- Turns the lifting screw of a motor-levelled table; 800 a year.
- Datum: the screw's vertical axis and the base plate's top face.
- Screw: seat 14.05 h7 from 4.5 to 15.3 mm up, standing on a 16 mm collar. Thread pitch 1.5 mm. The wheel must pass on 0.52 Nm.
- Worm: steel, one start, right hand, module 0.8, 20° pressure angle, 12 mm pitch diameter, 3.8° lead angle. Its axis is horizontal, 22.1 mm from the datum axis and 7.5 mm up.
- The motor turns the worm at 250 rpm. The full 20.5 mm of lift must take less than 3 minutes.
- A nut with a 22 mm flange comes down the screw and must be stopped at 15.5 mm up.
- A 5 mm guide pin stands with its centre 23 mm from the axis.
- Greased, indoors.

The worm and its distance settle the tooth count. Forty teeth give a pitch diameter of 0.8 x 40 / cos 3.8° = 32.07 mm; with the worm's 12 mm that needs 22.04 mm between axes, so 0.06 mm remains as clearance. Full lift then takes 20.5 / 1.5 x 40 / 250 = 2.2 minutes.

The teeth are 6 mm wide, centred on the worm's axis, and slanted by its 3.8° lead angle. Their gaps are cut 0.08 mm wider for backlash. The load is light: 0.52 Nm at 16 mm radius is 32 N on a tooth. At 33.7 mm over the tips, the wheel clears the guide pin by 3.7 mm.

A hub 22 mm across and 5 mm high lengthens the press fit on the screw from 6 to 10.8 mm. Its top, 15.5 mm up, is also the nut's lower stop.

Bronze CuSn12 runs well against a greased steel worm. The blank is turned with a 14 H7 bore, then hobbed.

The part in CadQuery (millimetres):

```python
"""Worm wheel; z = 0 is its lower face, 4.5 mm above the base plate's top face."""

from math import acos, asin, cos, degrees, pi, radians, sin, tan
import cadquery as cq

BREAK = 0.4
WHEEL_BORE = 14
MODULE, TEETH, PRESSURE_ANGLE, BACKLASH, WHEEL_W, HUB_D, HUB_H = 0.8, 40, 20, 0.08, 6, 22, 5
WORM_D = 12
LEAD_ANGLE = asin(MODULE / WORM_D)
WHEEL_D = MODULE * TEETH / cos(LEAD_ANGLE)


def wheel_blank():
    return (
        cq.Workplane("XY")
        .circle(WHEEL_D / 2 + MODULE)
        .extrude(WHEEL_W)
        .faces(">Z")
        .workplane()
        .circle(HUB_D / 2)
        .extrude(HUB_H)
        .faces(">Z")
        .edges()
        .chamfer(BREAK)
        .faces(">Z")
        .workplane()
        .hole(WHEEL_BORE)
    )


def flank(r, side):
    """The point at radius r on the involute flank of the gap that follows the tooth on +x."""
    alpha = radians(PRESSURE_ANGLE)
    here = acos(min(1, WHEEL_D / 2 * cos(alpha) / r))
    half = (pi / 2 / TEETH + BACKLASH / WHEEL_D) + (tan(here) - here) - (tan(alpha) - alpha)
    return r * cos(pi / TEETH + side * half), r * sin(pi / TEETH + side * half)


radii = [WHEEL_D / 2 + k * MODULE for k in (-1.25, 0, 1.2)]
twist = degrees(2 * WHEEL_W * tan(LEAD_ANGLE) / WHEEL_D)
left, right = [flank(r, -1) for r in radii], [flank(r, 1) for r in radii]
gap = (
    cq.Workplane("XY")
    .moveTo(*left[0])
    .threePointArc(left[1], left[2])
    .lineTo(*right[2])
    .threePointArc(right[1], right[0])
    .close()
    .twistExtrude(WHEEL_W, twist)
)
gaps = (
    cq.Workplane("XY")
    .polarArray(0, -twist / 2, 360, TEETH)
    .eachpoint(lambda loc: gap.val().moved(loc))
)

result = wheel_blank().cut(gaps)
```
